Design the rear longitudinal member of an overhanging beam that guides a sliding platform. One per machine, 20 a year.

Datum: middle of its length, on the underside. A support pad carries it from x = 295 to its right-hand end; the rest hangs free. Welded caps close both ends, with inner faces 1,920 mm apart. On top, 200 mm above the datum, lies a welded bar with a guide rail, on a line 15 mm to the inner side of the member's centre. The bar gets 24 M8 threads at 80 mm pitch, tapped right through after welding. Four square cross members of 100 mm butt against the inner side, from 88 to 188 mm up.

The rail brings down 12 kN, centred 1.05 m beyond the pad's edge. After welding, the whole beam is stress-relieved in a furnace at 580 °C.

The load makes a cantilever: 12 kN × 1.05 m = 12.6 kN·m at the pad's edge. A standard cold-formed box section of S235, 200 × 100 × 5 mm, sawn to 1,920 mm, answers that with one cut and no long welds. Standing on its narrow side, it has about 140,000 mm³ of section modulus at a rail hole, so the stress is 90 MPa against a yield of 235. The bar welded on top helps further.

Twenty-four 9 mm holes in the upper wall follow the rail's line, 15 mm off centre. They let the tap for the M8 threads run out through the bar instead of striking the tube.

A 6.6 mm hole in the middle of the underside lets air out in the furnace, because the caps shut the tube. There it is out of the way of falling dust and oil.

The part in FreeCAD (millimetres):

```python
"""Beam rear tube."""

import FreeCAD as App
import Part
from FreeCAD import Vector

CLEAR = {6: 6.6, 8: 9, 10: 11, 12: 13.5, 16: 17.5, 20: 22}  # ISO 273 medium
TRACK_L, END_T = 2000, 20
TUBE = (TRACK_L - 4 * END_T, 100, 200, 5)  # length, width, height, wall
RAIL35 = dict(pitch=80, holes=24)
BEAM_Y = 220
RAIL2_Y = 205


def level(points, z):
    return [Vector(x, y, z) for x, y in points]


def holes(points, d, depth):
    """Cutters going down from the points."""
    return [Part.makeCylinder(d / 2, depth, point - Vector(0, 0, depth)) for point in points]


def through(points, d, t):
    return holes(level(points, t), d, t)


def rounded_bar(length, w, h, r, z):
    """Bar along x with rounded long edges, its underside at z."""
    bar = Part.makeBox(length, w, h, Vector(-length / 2, -w / 2, z))
    long_edges = [e for e in bar.Edges if e.BoundBox.XLength > length / 2]
    return bar.makeFillet(r, long_edges)


def box_tube(length, w, h, wall):
    """EN 10219 hollow section along x, lying on z = 0."""
    outer = rounded_bar(length, w, h, 2 * wall, 0)
    inner = rounded_bar(length, w - 2 * wall, h - 2 * wall, wall, wall)
    return outer.cut(inner)


def rail_holes(rail, y=0):
    return [(rail["pitch"] * (k - (rail["holes"] - 1) / 2), y) for k in range(rail["holes"])]


cutters = holes(level(rail_holes(RAIL35, RAIL2_Y - BEAM_Y), TUBE[2]), CLEAR[8], TUBE[3])
cutters += through([(0, 0)], CLEAR[6], TUBE[3])  # vent
tube = box_tube(*TUBE).cut(cutters)

result = tube
Part.show(result)
```
